Two of these a machine, 600 a year, tie the sides of a bench machine's console together and carry the bed of its sliding table. The side rails' inner faces are 463 mm apart, each with a pair of countersunk M5 holes 16 mm apart on a level line 10 mm below the bed's underside; the bed has M5 threads 12 mm deep, 23 mm either side of the middle, and wiring leaves 21 mm of height below it. At worst one member takes 225 N from bed, load and screwdriving thrust, and may sag 0.5 mm, because the driving bit is sprung.

The member is a straight beam on two ends, so flat bar does it: 30 x 20 mm aluminium, sawn, with the ends milled to 463 mm because that length sets the console's width.

The 225 N arrives at the two bed screws, 208 mm from the ends. Each half gives 112 x 208 = 23 N m. At the section weakened by a 5.5 mm hole that is 14 MPa. Stiffness decides instead: the middle sags about 0.33 mm with the ends taken as free to tilt, inside the 0.5 allowed. The 20 mm height also stays within the 21 mm that the wiring leaves.

Each end has two M5 threads, 12 mm deep and 16 mm apart, at mid-height. The 30 mm width leaves 4.5 mm of metal beside them. Two plain holes, 46 mm apart, let the bed's screws through from below. Anodising leaves the threads masked.

The model, in CadQuery:

```python
"""Cross member."""

import cadquery as cq


def grid(across, along):
    return [(a, b) for a in across for b in along]


def pair(size):
    return (-size / 2, size / 2)


PITCH = {3: 0.5, 4: 0.7, 5: 0.8, 6: 1, 8: 1.25}
CLEARANCE = {3: 3.4, 4: 4.5, 5: 5.5, 6: 6.6, 8: 9}
WIDTH = 475
RAIL_WEB = 6
CROSS = (30, 20)
CROSS_Y = (85, 340)
CROSS_SCREWS = grid(pair(16), (0,))
BED_MID = 252
BED_SCREWS = grid([y - BED_MID for y in CROSS_Y], pair(46))


def tapped(body, face, points, m, depth):
    places = body.faces(face).workplane(origin=(0, 0, 0)).pushPoints(points)
    body = places.hole(m, depth)
    places = body.faces(face).workplane(origin=(0, 0, 0)).pushPoints(points)
    return places.hole(round(m - PITCH[m], 1), depth + 3 * PITCH[m])


length = WIDTH - 2 * RAIL_WEB
p = cq.Workplane("XY").box(length, *CROSS)
p = tapped(p, ">X", CROSS_SCREWS, 5, 12)
p = tapped(p, "<X", CROSS_SCREWS, 5, 12)
p = (
    p.faces(">Z")
    .workplane(origin=(0, 0, 0))
    .pushPoints([(y, 0) for _, y in BED_SCREWS[:2]])
    .hole(CLEARANCE[5])
)

result = p
```
